- What it does: clamps the last reducer of a robot's wrist to its housing and shields it from knocks.
- Datum: the housing's end face; distances run toward the tool.
- Housing: 138 mm across, with twelve M6 threads on a 125 mm circle.
- Reducer: a flange 138 mm across, from 0 to 12 mm, drilled to match the threads. Beyond it the body is 108 mm across.
- The tool flange turns with its near face at 40 mm.
- A 6 mm gauge pin, pushed in from the side at 27 mm, must find the fixed side of this axis for zeroing.
- Loads: 280 N m of twist and 390 N m of tilt, both at peak.
- It hangs at the arm's far end, so weight counts. Abrasive dust, water.
- 400 a year.

A ring that surrounds a round reducer is turned from tube. 6061-T6 keeps it light at the end of the arm and is strong enough: 390 N m of tilt adds about 4 × 390 / (12 × 0.125) = 1,040 N to the worst screw.

The bore is 108.4 mm round the reducer's body, and opens to 138.1 for its flange. That recess is 11.5 mm deep, against a flange of 12. The drum therefore stops 0.5 mm short of the housing and presses on the flange with all its screws.

It is 144 mm outside, which leaves 4 mm of metal beyond the screws' counterbores. The heads are sunk 8 mm, clear of the tool flange. The drum ends at 37 mm, 3 mm short of that flange. A reamed 6 mm hole in its side takes the gauge pin.

The model, in build123d:

```python
"""Flange drum. The housing's end face lies at z = -195, and the tool toward -z."""

import math
from dataclasses import dataclass
from build123d import *

ZERO_PIN = 6  # a pair of reamed holes across each joint takes the pin or gauge by which its encoder is zeroed
CLEARANCE = {3: 3.4, 4: 4.5, 5: 5.5, 6: 6.6, 8: 9, 10: 11, 12: 13.5}
COUNTERBORE = {4: 8, 5: 10, 6: 11, 8: 14.5, 10: 17.5, 12: 20}
J6_SEAT = -195
J6_DRUM_R = 72
J6_DRUM_END = -232
WAVE_FLANGE_D = 138
WAVE_FLANGE_T = 12
WAVE_CASE_D = 108


def under(z, x=0, y=0):
    return Plane((x, y, z), x_dir=(1, 0, 0), z_dir=(0, 0, -1))


def front(x, y=0, z=0):
    return Plane((x, y, z), x_dir=(0, -1, 0), z_dir=(-1, 0, 0))


def polar(r, angle):
    return r * math.cos(math.radians(angle)), r * math.sin(math.radians(angle))


def circle_of(d, count, start=0, span=360):
    return [polar(d / 2, start + span * k / count) for k in range(count)]


def spin(profile, plane=Plane.XY, mode=Mode.ADD):
    """Revolves a section of (r, z), or (r, z, corner radius), about a plane's normal."""
    section = Face(Wire.make_polygon([(p[0], 0, p[1]) for p in profile]))
    for r, z, radius in (p for p in profile if len(p) == 3):
        section = section.fillet_2d(radius, [section.vertices().sort_by_distance((r, 0, z))[0]])
    revolve(plane * section, axis=Axis(plane.origin, plane.z_dir), mode=mode)


def stepped(z0, outside, inside=(), chamfer=0.5):
    """A turned section from z0 up. Each step is (diameter, z where it ends); outer corners get a chamfer."""
    def run(steps):
        starts = [z0, *(z for _, z in steps[:-1])]
        return [p for (d, z), start in zip(steps, starts) for p in ((d / 2, start), (d / 2, z))]

    points = [Vector(p) for p in run(outside) + run(inside or [(0, outside[-1][1])])[::-1]]
    section = []
    for a, b, c in zip(points[-1:] + points, points, points[1:] + points[:1]):
        size = min(chamfer, 0.4 * (b - a).length, 0.4 * (c - b).length)
        if b.X > 0 and (b - a).cross(c - b).Z > 0 and size >= 0.3:
            section += [b + (a - b).normalized() * size, b + (c - b).normalized() * size]
        else:
            section.append(b)
    return [(round(p.X, 3), round(p.Y, 3)) for p in section]


@dataclass
class Holes:
    """Like holes on a plane whose normal points out of the metal."""
    plane: Plane
    points: list
    d: float
    depth: float
    thread: float = 0  # length of the thread; d is then its major diameter
    pitch: float = 0
    sink: tuple = ()  # counterbore: diameter, depth
    reamed: bool = False
    through: bool = False

    def places(self, down=0):
        return [self.plane.location * Pos(x, y, -down) for x, y in self.points]


def passing(plane, points, m, length, sunk=0):
    return Holes(plane, points, CLEARANCE[m], length, sink=(COUNTERBORE[m], sunk) if sunk else (), through=True)


def zero_hole(plane, point=(0, 0), depth=8, through=False):
    return Holes(plane, [point], ZERO_PIN, depth, reamed=True, through=through)


def drill(*sets):
    tools = []
    for h in sets:
        steps = [h.sink] if h.sink else []
        steps += [(h.d, h.thread), (round(h.d - h.pitch, 1), h.depth)] if 0 < h.thread < h.depth else [(h.d, h.depth)]
        starts = [0, *(z for _, z in steps[:-1])]
        with BuildPart() as tool:
            spin([(0, 0), *(p for (d, z), z0 in zip(steps, starts) for p in ((d / 2, -z0), (d / 2, -z))), (0, -h.depth)])
        tools += [tool.part.solid().moved(place) for place in h.places()]
    add(tools, mode=Mode.SUBTRACT)


WAVE_CASE_BOLTS = circle_of(125, 12, 15)


def turned(section, *holes):
    with BuildPart() as piece:
        spin(section)
        if holes:
            drill(*holes)
    return piece.part


FLANGE_DRUM = stepped(J6_DRUM_END, [(2 * J6_DRUM_R, J6_SEAT - 0.5)], [(WAVE_CASE_D + 0.4, J6_SEAT - WAVE_FLANGE_T), (WAVE_FLANGE_D + 0.1, J6_SEAT - 0.5)], 1)
FLANGE_DRUM_HOLES = passing(under(J6_DRUM_END), WAVE_CASE_BOLTS, 6, J6_SEAT - WAVE_FLANGE_T - J6_DRUM_END, sunk=8)
DRUM_ZERO_HOLE = zero_hole(front(-J6_DRUM_R, 0, J6_DRUM_END + 10))

result = turned(FLANGE_DRUM, FLANGE_DRUM_HOLES, DRUM_ZERO_HOLE)
```
